An air conditioner inside an outdoor cabinet breathes outside air through a louvred cover. This part joins the two.

- Datum: the centre of the cooler's back, which is 300 wide and 540 high.
- The back has two ports, each 264 wide and 236 high with 6 mm corners, centred 130 mm above and below the datum. Cool air enters the lower; hot air leaves by the upper.
- The cover is flat. Its slots form two fields of 248 x 216 mm on the same centres.
- Gap between cooler and cover: 2 mm.
- Hot air must reach neither the cabinet nor the lower port.
- Air up to about 60 °C, rain spray.
- The cover is removed for service.
- Quantity: 40 a year.

There are two leaks to stop: outward into the cabinet, and from the hot port down to the cold one. One sheet with two windows stops both, where a plain outer frame would let the cooler breathe its own exhaust.

It is cut by laser from 3 mm closed-cell foam and squeezed to the 2 mm gap. Glued to the cooler, it stays put when the cover comes off.

The windows match the ports at 264 × 236 mm, so they don't throttle the air and they clear the slot fields by 8 to 10 mm. The bar between them is 24 mm wide.

Outside it measures 290 × 530 mm, 5 mm inside the cooler's edge all round. That leaves 13 mm of foam at the sides and 17 at top and bottom.

The part in build123d (millimetres):

```python
"""Cooler seal."""

from build123d import *

SEAL_SHEET = 3
COOLER_W = 300
COOLER_H = 540
COOLER_PORT = 130
CUT = Mode.SUBTRACT


def both(half):
    return -half, half


def about(middle, half):
    return middle - half, middle + half


def outline(points, r=0):
    face = Face(Wire.make_polygon([(x, y, 0) for x, y in points]))
    return face.fillet_2d(r, face.vertices()) if r else face


def pad(points, z, r=0, on=Plane.XY, mode=Mode.ADD):
    """Extrudes an outline, with corners of radius r, between two heights over a plane."""
    extrude(on.offset(min(z)) * outline(points, r), amount=abs(z[1] - z[0]), dir=on.z_dir, mode=mode)


def slab(x, y, z, r=0, on=Plane.XY, mode=Mode.ADD):
    pad([(x[0], y[0]), (x[1], y[0]), (x[1], y[1]), (x[0], y[1])], z, r, on, mode)


def cooler_ports(z):
    """Outside air comes in by the lower port and leaves by the upper."""
    for y in both(COOLER_PORT):
        slab(both(COOLER_W / 2 - 18), about(y, COOLER_PORT - 12), z, 6, mode=CUT)


with BuildPart() as p:
    slab(both(COOLER_W / 2 - 5), both(COOLER_H / 2 - 5), (0, SEAL_SHEET), 8)
    cooler_ports((0, SEAL_SHEET))

result = p.part
```
